- Holds one pump tube against a rotor. The user removes it by hand.
- Datum: rotor axis; x right, y up.
- Rotor: eight 6 mm rollers on a 12 mm radius. Tube: 3 mm outside, 1 mm bore, entering and leaving at y = 6. Its 8 mm collars bear on the outer flanks, 83.5 mm apart.
- Roller to track: 1.25 mm, adjustable by a 13 mm cam, 1.5 mm eccentric and 4 mm thick, on a pin at (24, 37). The cam's lever, 4 mm wide, points right and swings from 14° below level to 35° above.
- A 6 mm rod at (-32, -12.5) holds the left side.
- A latch on a pin at (36, 21) holds the right side by hooking under a fixed bar, 6 mm square and centred at (38.5, -2). It needs room to swing 5°, and a seat for its 4 mm spring.
- Both pins press into 3 mm holes.
- Cassettes stand side by side at 10 mm pitch.
- The tube pushes out with about 49 N (estimate): 26 N at the rod, 23 N at the latch.
- Reagent drips. 960 a year.

The track has to move by tenths of a millimetre, so it needs no hinge. It hangs on a neck about 2.6 mm thick at its left end, and the cam presses on its right end. Acetal bends there repeatedly and stands most reagents, but not strong acids or bleach. At 960 a year a mould pays, and it forms track, neck and hook in one shot.

The track's radius is 12 + 3 + 1.25 = 16.25 mm. The hook has 0.1 mm of play on the rod, and its lip reaches behind it, so the cassette comes off only when swung up.

At 9.8 mm thick, neighbours stay 0.2 mm apart. The back is mostly cored to walls of about 1.8 mm, so that it cools evenly, with 0.5° of draft. To grip the pins, 3.3 mm is left under the cam and 5.6 mm round the latch's pin; these spots cool last and may sink. The rooms for cam and latch open to the side; their flanks lean 3° so that the mould's halves can shut on them.

Small notches in the floor of the cam's room hold the cam every 7°. Both pin seats are reamed after moulding. A shallow dish in the face gives the fingers a hold.

CAD program (FreeCAD, mm):

```python
"""Cassette."""

import math
import FreeCAD as App
import Part
from FreeCAD import Vector

CASSETTE_T = 9.8
RODS = [(-32, -12.5), (32, -12.5)]
ROD_D = 6
CATCH_AT = (38.5, -2)
CATCH_W = 6
ROLLER_CIRCLE = 12
ROLLER_D = 6
TUBE_D, TUBE_Z = 3, 6
TUBE_BEND = 8
OCCLUSION = 1.25  # roller to track with the cam's lever level; plays and load open it to 1.5 at the ends and 1.6 in the middle, of 2 of tube wall
TRACK_R, TRACK_LOW, TRACK_BEND = ROLLER_CIRCLE + ROLLER_D / 2 + OCCLUSION, TUBE_Z + TUBE_D / 2, TUBE_BEND - TUBE_D / 2
TRACK_BEND_X = math.sqrt((TRACK_R + TRACK_BEND) ** 2 - (TUBE_Z + TUBE_BEND) ** 2)
TRACK_LEFT, TRACK_RIGHT, TRACK_WAIST, TRACK_KNEE = -26, 27.5, 25, 25
NECK_AT, NECK_T, TUBE_SLOT = (-27.25, 24.8), 3, 2.8
COLLAR_D = 8
CASSETTE_LEFT, CASSETTE_RIGHT, CASSETTE_SEAT, CASSETTE_TOP, CASSETTE_R, LEG_W = -42.5, 38, 41, 47, 10, 6.5
DISH_AT, DISH_L, DISH_R, DISH_DEEP, CASSETTE_EDGE_R = (-14.5, 39.5), 33, 15, 1, 1
CASSETTE_WALL, CASSETTE_SKIN, CASSETTE_DRAFT, ROOT_R = 1.8, 2, 0.5, 1
FLOOR_R, HOOK_FLOOR_R = CASSETTE_WALL / 2, 0.75  # where a pocket's walls meet its floor; the hook's is too narrow for more
SHUT_DRAFT, SHUT_LAND = 3, 0.2  # where a room opens to the side, the mould's halves shut at this angle, so far outside the piece
HOOK_PLAY, HOOK_WALL, HOOK_LIP = 0.1, 5.4, 50  # the lip rises this many degrees round the rod
EYE_LEFT, EYE_TOP, EYE_LOW, EYE_R, SPLIT_LOW, SPLIT_HIGH, SPLIT_FROM, NUB_W = -35.5, 43.5, 23, 5, 29, 32.5, -20, 4
CAM_PIN, PIVOT_SEAT = (24, 37), 3
LEVER_W = 4
CAM_D = 13
CAM_THROW = 1.5
CAM_SKIN = 3.3
CAM_SWING = (-14, 35)
CLICK, CLICK_H, CLICK_FROM, CLICK_TO = 7, 0.25, 5.5, 7.5  # degrees from notch to notch; the ribs' height, and their ends from the pin
ROOM_H = CASSETTE_T - CAM_SKIN
LATCH_PIN = (36, 21)
LATCH_PLAY = 0.2
LATCH_SWING = (0, 5)
LATCH_SOCKET, SOCKET_R, LEG_FLARE = 5.6, 4.5, 25.5  # the leg is this thick and this wide round the latch's pin, below this height
EYE_ROOM_H = CASSETTE_T - LATCH_SOCKET
SOCKET_LOW = LATCH_PIN[1] - SOCKET_R
FOOT_W = 4
CATCH_TOP = CATCH_AT[1] + CATCH_W / 2
TRIGGER_X = 43.5
TRIGGER_T = 2
TRIGGER_LOW = 11.5
LATCH_SPRING = dict(wire=0.4, outer=4, active_coils=4, free_length=7, fitted_length=4)
LATCH_SPRING_Y = 13.5
LATCH_SEAT_X, SPRING_NEST_X = 33.5, 28  # the face that its spring presses on, and the back of the wall that it stands on
LATCH_SPRING_X = LATCH_SEAT_X - LATCH_SPRING["fitted_length"]


# An outline is a list of sides: two points for a line, three for an arc.

def chain(*corners, closed=False):
    """Straight sides from corner to corner; a third number is the radius that rounds a corner."""
    points = [Vector(*tuple(corner)[:2]) for corner in corners]
    bends = []
    for i, corner in enumerate(corners):
        at, radius = points[i], (*corner, 0)[2]
        if radius:
            a = (points[i - 1] - at).normalize()
            b = (points[(i + 1) % len(points)] - at).normalize()
            half = a.getAngle(b) / 2
            reach = radius / math.tan(half)
            bends.append((at + a * reach, at + (a + b).normalize() * (radius / math.sin(half) - radius), at + b * reach))
        else:
            bends.append((at,))
    sides = []
    for bend, after in zip(bends, bends[1:] + (bends[:1] if closed else [])):
        if len(bend) == 3:
            sides.append(bend)
        sides.append((bend[-1], after[0]))
    return sides


def rounded(points, radius):
    return chain(*[(*point, radius) for point in points], closed=True)


def bow(start, end, hub):
    """The shorter arc round the hub."""
    return start, hub + (start + end - hub * 2).normalize() * hub.distanceToPoint(start), end


def nook(centre, foot, hub):
    """A rounded corner from its foot on a straight side to a circle round the hub."""
    return bow(foot, centre + (hub - centre).normalize() * ROOT_R, centre)


def normal(side, point):
    """To the left of a side, at one of its points."""
    if len(side) == 2:
        along = side[1] - side[0]
        return Vector(-along.y, along.x, 0).normalize()
    turn = (side[1] - side[0]).cross(side[2] - side[1]).z
    return (Part.Circle(*side).Center - point).normalize() * math.copysign(1, turn)


def inset(sides, amount):
    """The outline moved inward."""
    if sum(side[0].cross(side[-1]).z for side in sides) < 0:
        amount = -amount
    corners = []
    for before, side in zip(sides[-1:] + sides[:-1], sides):
        a, b = normal(before, side[0]), normal(side, side[0])
        corners.append(side[0] + (a + b) * (amount / (1 + a.dot(b))))
    moved = []
    for side, start, end in zip(sides, corners, corners[1:] + corners[:1]):
        middle = [point + normal(side, point) * amount for point in side[1:-1]]
        moved.append((start, *middle, end))
    return moved


def face(sides):
    return Part.Face(Part.Wire([Part.makeLine(*side) if len(side) == 2 else Part.Arc(*side).toShape() for side in sides]))


def flank_face(low, high):
    """The drafted face between a side at the back and the same side at the front."""
    if len(low) == 2:
        return Part.Face(Part.makePolygon([low[0], low[1], high[1], high[0], low[0]]))
    arc, upper = Part.Arc(*low).toShape(), Part.Arc(*high).toShape()
    centre = arc.Curve.Center
    if (upper.Curve.Center - centre).cross(Vector(0, 0, 1)).Length > 1e-6:
        return Part.makeRuledSurface(arc, upper)
    axis = (low[1] - low[0]).cross(low[2] - low[1])
    return Part.makeLine(low[0], high[0]).revolve(centre, axis, math.degrees(arc.LastParameter - arc.FirstParameter))


def drafted(sides, height, angle, plane=0):
    """A prism on z = 0 that narrows upward; it has the given outline at the height of the plane."""
    levels = []
    for z in (0, height):
        outline = inset(sides, (z - plane) * math.tan(math.radians(angle)))
        levels.append([tuple(point + Vector(0, 0, z) for point in side) for side in outline])
    low, high = levels
    faces = [face(low), face(high)] + [flank_face(a, b) for a, b in zip(low, high)]
    return Part.makeSolid(Part.makeShell(faces))


def turned(point, pin, angle):
    moved = Vector(*pin) + App.Rotation(Vector(0, 0, 1), angle).multVec(Vector(*point) - Vector(*pin))
    return moved.x, moved.y


def eye():
    """The rounded triangle in which the split between bridge and track ends."""
    return chain((SPLIT_FROM, SPLIT_HIGH), (EYE_LEFT, EYE_TOP, EYE_R), (EYE_LEFT, EYE_LOW, EYE_R), (SPLIT_FROM, SPLIT_LOW), closed=True)


HOOK_R, NECK_SLOT = ROD_D / 2 + HOOK_PLAY, 2 * (TRACK_LEFT - NECK_AT[0])
HOOK_LEG_X, LEG_X = TRACK_LEFT - NECK_SLOT, CASSETTE_RIGHT - LEG_W
SEAT_TOP, EYE_ROOM_TOP = TUBE_Z + COLLAR_D / 2 + 0.5, LEG_FLARE + LATCH_PLAY
CAM_ROOM_X, SHUT_LEAN = CAM_PIN[0] - CAM_THROW - CAM_D / 2 - ROOT_R, ROOM_H * math.tan(math.radians(SHUT_DRAFT))
TRIGGER_STOP = turned((TRIGGER_X - TRIGGER_T, TRIGGER_LOW), LATCH_PIN, -LATCH_SWING[1])[0]


def on_hook(angle, out=0):
    a = math.radians(angle)
    return Vector(*RODS[0]) + Vector(math.cos(a), math.sin(a), 0) * (HOOK_R + out)


def cassette_outline():
    """A bridge with a hook on the left and a foot on the right, each with a seat for a tube collar; the track hangs on a neck under the eye.
    The hook's lip stands behind the rod, so that the cassette comes off only when it has been swung up."""
    lip, jaw, cam_low, foot = HOOK_LIP - 90, on_hook(HOOK_LIP + 90), CAM_PIN[1] - CAM_D / 2, CATCH_TOP + LATCH_PLAY
    nub, rise, drop = CAM_PIN[0] - CAM_THROW / 2, cam_low - SPLIT_LOW, TRACK_RIGHT - TRACK_WAIST
    nest_top, slot_top = LATCH_SPRING_Y + LATCH_SPRING["outer"] / 2 + 1, NECK_AT[1] - (NECK_T + NECK_SLOT) / 2
    cheek = jaw + Vector(HOOK_LEG_X - jaw.x, (HOOK_LEG_X - jaw.x) * math.tan(math.radians(HOOK_LIP)), 0)
    start, bend = Vector(TRACK_BEND_X, TRACK_LOW, 0), Vector(TRACK_BEND_X, TRACK_LOW + TRACK_BEND, 0)
    touch = bend * (TRACK_R / bend.Length)
    start_left, bend_left, touch_left = (Vector(-p.x, p.y, 0) for p in (start, bend, touch))
    return [
        (on_hook(lip), on_hook(lip, HOOK_WALL)),
        (on_hook(lip, HOOK_WALL), on_hook(-90, HOOK_WALL), on_hook(-165, HOOK_WALL)),
        *chain(on_hook(-165, HOOK_WALL), (CASSETTE_LEFT, -6), (CASSETTE_LEFT, CASSETTE_TOP, CASSETTE_R), (CASSETTE_RIGHT, CASSETTE_TOP, CASSETTE_R),
               (CASSETTE_RIGHT, LEG_FLARE), (TRIGGER_STOP, LEG_FLARE + CASSETTE_RIGHT - TRIGGER_STOP), (TRIGGER_STOP, SEAT_TOP), (CASSETTE_SEAT, SEAT_TOP),
               (CASSETTE_SEAT, foot), (CASSETTE_SEAT - FOOT_W, foot), (CASSETTE_SEAT - FOOT_W, SEAT_TOP, ROOT_R), (SPRING_NEST_X, SEAT_TOP),
               (SPRING_NEST_X, nest_top), (LEG_X, nest_top + LEG_X - SPRING_NEST_X), (LEG_X, SPLIT_HIGH, (LEG_X - TRACK_RIGHT) / 2),
               (SPLIT_FROM, SPLIT_HIGH)),
        *eye()[:-1],
        *chain((SPLIT_FROM, SPLIT_LOW), (nub - NUB_W / 2 - rise, SPLIT_LOW), (nub - NUB_W / 2, cam_low), (nub + NUB_W / 2, cam_low),
               (nub + NUB_W / 2 + rise, SPLIT_LOW), (TRACK_RIGHT, SPLIT_LOW), (TRACK_RIGHT, TRACK_KNEE), (TRACK_WAIST, TRACK_KNEE - drop, ROOT_R),
               (TRACK_WAIST, TRACK_LOW), start),
        bow(start, touch, bend),
        (touch, Vector(0, TRACK_R, 0), touch_left),
        bow(touch_left, start_left, bend_left),
        *chain(start_left, (TRACK_LEFT, TRACK_LOW), (TRACK_LEFT, slot_top)),
        (Vector(TRACK_LEFT, slot_top, 0), Vector(NECK_AT[0], slot_top + NECK_SLOT / 2, 0), Vector(HOOK_LEG_X, slot_top, 0)),
        *chain((HOOK_LEG_X, slot_top), cheek, jaw),
        (jaw, on_hook(lip - 90), on_hook(lip)),
    ]


def bridge_pocket():
    """The back is cored to an even wall"""
    w = CASSETTE_WALL
    corner, end, low = (CASSETTE_LEFT + w, CASSETTE_TOP - w), CAM_ROOM_X - w, SPLIT_LOW - 1
    slant, upper, back, lower = inset(eye(), -w)[:4]
    a, b = slant
    join = a + (b - a) * ((SPLIT_HIGH + w - a.y) / (b.y - a.y))
    hub, y = Part.Circle(*lower).Center, low + ROOT_R
    x = hub.x - math.sqrt((EYE_R + w + ROOT_R) ** 2 - (hub.y - y) ** 2)
    root = nook(Vector(x, y, 0), Vector(x, low, 0), hub)
    return [
        (join, b), upper, back, bow(lower[0], root[2], hub), root[::-1],
        *chain(root[0], (corner[0], low, ROOT_R), (*corner, CASSETTE_R - w), (end, corner[1], ROOT_R), (end, SPLIT_HIGH + w, ROOT_R), join),
    ]


def hook_pocket():
    """Below the tube's slot in the left leg, and round the hook"""
    w = CASSETTE_WALL
    left, right, top = CASSETTE_LEFT + w, HOOK_LEG_X - w, TUBE_Z - TUBE_SLOT / 2 - w
    tangent = lambda angle, out, x: (x, on_hook(angle, out).y - (x - on_hook(angle, out).x) / math.tan(math.radians(angle)))
    corners = tangent(HOOK_LIP + 90, w, right), (right, top), (left, top), tangent(-165, 2 * w, left)
    ahead = Vector(math.cos(math.radians(20)), math.sin(math.radians(20)), 0)
    return [
        *chain(on_hook(HOOK_LIP + 90, w), *[(*corner, ROOT_R) for corner in corners], on_hook(-165, 2 * w)),
        (on_hook(-165, 2 * w), on_hook(-120, 2 * w), on_hook(-70, 2 * w)),
        (on_hook(-70, 2 * w), on_hook(-70, 1.5 * w) + ahead * (w / 2), on_hook(-70, w)),
        (on_hook(-70, w), on_hook(-150, w), on_hook(HOOK_LIP + 90, w)),
    ]


def rib_pockets():
    """In the left leg above the tube's slot, and in the track on each side of a rib over its crown"""
    w = CASSETTE_WALL
    left, right, over = CASSETTE_LEFT + w, HOOK_LEG_X - w, TUBE_Z + TUBE_SLOT / 2 + w
    low, high = TRACK_LOW + w, SPLIT_LOW - w
    pockets = [rounded([(left, over), (right, over), (right, EYE_LOW), (left, EYE_LOW + 2 * w)], ROOT_R)]
    reach, hub = TRACK_R + w + ROOT_R, Vector(0, 0, 0)
    x, y = math.sqrt(reach**2 - (low + ROOT_R) ** 2), math.sqrt(reach**2 - (w / 2 + ROOT_R) ** 2)
    for side, corners in (
        (-1, [(-w / 2, high), (SPLIT_FROM, high), (TRACK_LEFT + w, NECK_AT[1]), (TRACK_LEFT + w, low)]),
        (1, [(w / 2, high), (TRACK_WAIST - w, high), (TRACK_WAIST - w, low)]),
    ):
        outer = nook(Vector(side * x, low + ROOT_R, 0), Vector(side * x, low, 0), hub)
        inner = nook(Vector(side * (w / 2 + ROOT_R), y, 0), Vector(side * w / 2, y, 0), hub)
        pockets.append([outer, bow(outer[2], inner[2], hub), inner[::-1],
                        *chain(inner[0], *[(*corner, ROOT_R) for corner in corners], outer[0])])
    return pockets


def cassette_blank():
    """The outer form alone, widest at its back, z = 0; its face has a dish for the fingers and the two slots that pinch the tube."""
    blank = drafted(cassette_outline(), CASSETTE_T, CASSETTE_DRAFT)
    blank = blank.makeFillet(CASSETTE_EDGE_R, [e for e in blank.Edges if e.CenterOfMass.z > CASSETTE_T - 0.01
                                               and e.CenterOfMass.y > CASSETTE_TOP - CASSETTE_R])
    axis = Vector(*DISH_AT, CASSETTE_T + DISH_R - DISH_DEEP)
    left, right = axis - Vector(DISH_L / 2, 0, 0), axis + Vector(DISH_L / 2, 0, 0)
    out, side = Vector(DISH_R, 0, 0), Vector(0, -DISH_R, 0)
    dish = face([bow(left - out, left + side, left), (left + side, right + side), bow(right + side, right + out, right),
                 (right + out, left - out)]).revolve(axis, Vector(1, 0, 0), 360)
    slots = []
    for x in (CASSETTE_LEFT, CASSETTE_SEAT):
        half, low, high = NECK_AT[0] - CASSETTE_LEFT, TUBE_Z - TUBE_SLOT / 2, TUBE_Z + TUBE_SLOT / 2
        outline = chain((x - half, low), (x + half, low), (x + half, high), (x - half, high), closed=True)
        slots.append(drafted(outline, CASSETTE_T, -CASSETTE_DRAFT).translated(Vector(0, 0, (CASSETTE_T - TUBE_D) / 2)))
    return blank.cut([dish, *slots])


def clicks(angles):
    """Radial ribs on z = 0, in opposite pairs; sunk into the floor of the cam's room, they leave the notches that hold the cam."""
    half = CLICK_FROM * math.tan(math.radians(CLICK / 2))
    section = face(chain((CLICK_FROM, -half), (CLICK_FROM, half)) + [
        (Vector(CLICK_FROM, half, 0), Vector(CLICK_FROM, 0, CLICK_H)), (Vector(CLICK_FROM, 0, CLICK_H), Vector(CLICK_FROM, -half, 0))])
    rib = section.extrude(Vector(CLICK_TO - CLICK_FROM, 0, 0))
    return [rib.rotated(Vector(0, 0, 0), Vector(0, 0, 1), angle + side) for angle in angles for side in (0, 180)]


def cored(pocket, floor_r):
    """A closed pocket at the back, z = 0, rounded into its floor."""
    floor = max(e.CenterOfMass.z for e in pocket.Edges)
    return pocket.makeFillet(floor_r, [e for e in pocket.Edges if e.CenterOfMass.z > floor - 0.01])


def open_room(outline, deep):
    """A room of this outline at its floor, which opens to the side; it widens toward the back, z = 0."""
    return drafted(outline, deep, SHUT_DRAFT, plane=deep)


def cam_room():
    """With its notches, and the window whose flanks stop the lever; its two thin walls are rounded into its floor"""
    flank = lambda end, reach: turned((CAM_PIN[0] + reach, CAM_PIN[1] + (2 * end - 1) * LEVER_W / 2), CAM_PIN, CAM_SWING[end])
    low, ceiling = SPLIT_HIGH - SHUT_LAND, CASSETTE_TOP - CASSETTE_WALL - SHUT_LEAN
    corner, knee, lip = (CAM_ROOM_X, ceiling), (29, ceiling), flank(0, 8)
    plan = chain((CAM_ROOM_X, low), (LEG_X - 1.5, low), (*lip, ROOT_R), flank(0, 18), flank(1, 18), flank(1, 9.5),
                 (*knee, ROOT_R), (*corner, ROOT_R), closed=True)
    room = open_room(plan, ROOM_H)
    at = Vector(*corner, ROOM_H)
    room = room.makeFillet(FLOOR_R, [min(room.Edges, key=lambda e: e.CenterOfMass.distanceToPoint(at))])
    ribs = clicks(range(CAM_SWING[0], CAM_SWING[1] + 1, CLICK))
    return [room, *[rib.translated(Vector(*CAM_PIN, ROOM_H)) for rib in ribs]]


def cassette_hollows():
    """All that is sunk into the back: pockets; the cam's room; the latch's room, with its spring's nest, and a shallower one for its eye,
    over the pin's socket."""
    cheek, low, nest_top = LEG_X + 0.5, SEAT_TOP - SHUT_LAND, LATCH_SPRING_Y + LATCH_SPRING["outer"] / 2 + LATCH_PLAY
    latch_room = [(LATCH_SPRING_X, low), (TRIGGER_X, low), (TRIGGER_X, SOCKET_LOW), (cheek, SOCKET_LOW), (LATCH_SPRING_X, nest_top)]
    eye_room = [(cheek, LATCH_SPRING_Y), (TRIGGER_X, LATCH_SPRING_Y), (TRIGGER_X, EYE_ROOM_TOP), (LATCH_SPRING_X, EYE_ROOM_TOP),
                (LATCH_SPRING_X, LATCH_PIN[1]), (cheek, LATCH_PIN[1] + LATCH_SPRING_X - cheek)]
    deep = CASSETTE_T - CASSETTE_SKIN
    # a round pocket in the right leg, over the latch
    r = LEG_W / 2 - CASSETTE_WALL
    leg_pocket = Part.makeCone(r, r - deep * math.tan(math.radians(CASSETTE_DRAFT)), deep,
                               Vector(LEG_X + CASSETTE_WALL + r, EYE_ROOM_TOP + CASSETTE_WALL + r, 0))
    return [
        cored(drafted(hook_pocket(), deep, CASSETTE_DRAFT), HOOK_FLOOR_R),
        *[cored(drafted(pocket, deep, CASSETTE_DRAFT), FLOOR_R) for pocket in rib_pockets()],
        cored(leg_pocket, FLOOR_R),
        cored(drafted(bridge_pocket(), CASSETTE_T - CASSETTE_WALL - DISH_DEEP, CASSETTE_DRAFT), FLOOR_R),
        *cam_room(),
        open_room(rounded(latch_room, SHUT_LAND), ROOM_H),
        open_room(rounded(eye_room, 0.5), EYE_ROOM_H),
    ]


def make_cassette():
    pins = [Part.makeCylinder(PIVOT_SEAT / 2, CASSETTE_T, Vector(*pin)) for pin in (CAM_PIN, LATCH_PIN)]
    return cassette_blank().cut(cassette_hollows() + pins).removeSplitter()


result = make_cassette()
Part.show(result)
```
